- One of two side walls that hold a tilting flight camera in a quadcopter's nose. The same part should serve left and right.
- Datum: top of the floor plate, at the middle of the wall's place; x forward, y up.
- Floor plate 2 mm thick; roof 1.5 mm thick, with its underside at y = 36. Both can be slotted, and the roof is screwed down nearby.
- Camera: 28 x 28 mm, 16 mm deep, on M2 side screws at its middle. It tilts from 0 to 45 degrees.
- Behind it, boards reach forward to x = -9.8 and up to y = 21.
- Below y = 6 an arm and the plate on top of it pass close by, so stay ahead of x = -5.
- There is no room for brackets or nuts, and the wall must stand unaided during assembly.
- Bench-fitting sets first, cheap and not flown; the same drawing later flies. 4,000 a year.

The camera's corners sweep a radius of √(14² + 8²) = 16.1 mm. A 2.2 mm pivot hole at x = 3, y = 19.7 leaves 0.2 mm under the roof, and at 45 degrees the case just clears the boards.

The plate holds itself without screws. A tab at each end locates it. The height between the shoulders is 36.1 mm in a 36 mm gap, so the roof's screws clamp it. The lower tab is 4.8 mm long with a shoulder on each side, on which the plate stands before the roof goes on.

The front edge bulges to about x = 10.7 and covers the side of the case almost to its front face at x = 11.

It is routed from 1.5 mm phenolic laminate, which is cheap enough for bench sets; flying frames get carbon-epoxy. Round reliefs of 0.8 mm radius at the tab roots let the shoulders seat. With plain faces, one shape fits both sides.

The part in CadQuery (millimetres):

```python
"""Camera plate. Side wall of the camera bay, tabbed into bottom plate and deck and clamped between them."""

import cadquery as cq

LEAD_IN = 0.3  # rounding of the corners of the tabs and the lower shoulders
CORNER_R = 0.8  # outside corners of the small plates
RELIEF_R = 0.8  # the router's relief at the roots of a camera plate's tabs
ARM_T = 4
CENTRE_T = 2  # bottom plate and clamp plate
THIN_T = 1.5  # deck and camera plates
SQUEEZE = 0.1  # by which shoulders exceed the gap that the screws close on them
HEAD_H = 1.65
POST_L = 30
Z_BOTTOM = HEAD_H  # the frame stands on its screw heads
Z_ARM = Z_BOTTOM + CENTRE_T
Z_CLAMP = Z_ARM + ARM_T
Z_POST = Z_CLAMP + CENTRE_T
Z_DECK = Z_POST + POST_L
CAMERA_FRONT_LOW, CAMERA_FRONT_TOP = 7.5, 9.5
CAMERA_TAB = 3.6  # half the length of the upper tab
CAMERA_RAMP_X, CAMERA_RAMP_DROP = -1.5, 0.6  # behind this the upper tab sinks below the deck's top
CAMERA_FOOT_X = 1.2
CAMERA_FOOT_L = 4.8
CAMERA_HEEL = [(-CAMERA_TAB, 8, 10), (-4.4, 4, 10), (-4.4, 0, LEAD_IN)]  # the rear shoulder
CAMERA_H = Z_DECK - Z_ARM + SQUEEZE  # between the shoulders: the deck's nose presses the plate onto the bottom plate
CAMERA_PIVOT, CAMERA_PIVOT_D = (3, 19.7), 2.2
CAMERA_GUARD = [(CAMERA_FRONT_LOW, 11, 4), (11, 16.5, 3), (CAMERA_FRONT_TOP, 21, 6)]  # bulge of the front edge


def outline(corners, thickness):
    """A plate within straight edges and rounded corners."""
    body = cq.Workplane("XY").polyline([c[:2] for c in corners]).close().extrude(thickness)
    for x, y, radius in corners:
        if radius > 0:
            corner = cq.selectors.NearestToPointSelector((x, y, thickness / 2))
            body = body.edges("|Z").edges(corner).fillet(radius)
    return body


low, top = -CENTRE_T, CAMERA_H + THIN_T - SQUEEZE / 2
rear, front = CAMERA_FOOT_X - CAMERA_FOOT_L / 2, CAMERA_FOOT_X + CAMERA_FOOT_L / 2
plate = outline([(rear, 0, 0), (rear, low, LEAD_IN), (front, low, LEAD_IN), (front, 0, 0), (CAMERA_FRONT_LOW, 0, LEAD_IN), *CAMERA_GUARD,
                 (CAMERA_FRONT_TOP, CAMERA_H, CORNER_R), (CAMERA_TAB, CAMERA_H, 0), (CAMERA_TAB, top, LEAD_IN),
                 (CAMERA_RAMP_X, top, CORNER_R), (-CAMERA_TAB, top - CAMERA_RAMP_DROP, LEAD_IN), *CAMERA_HEEL], THIN_T)
reliefs = (
    cq.Workplane("XY")
    .pushPoints([(rear - RELIEF_R, 0), (front + RELIEF_R, 0), (CAMERA_TAB + RELIEF_R, CAMERA_H)])
    .circle(RELIEF_R)
    .extrude(THIN_T)
)
pivot = cq.Workplane("XY").center(*CAMERA_PIVOT).circle(CAMERA_PIVOT_D / 2).extrude(THIN_T)

result = plate.cut(reliefs).cut(pivot)
```
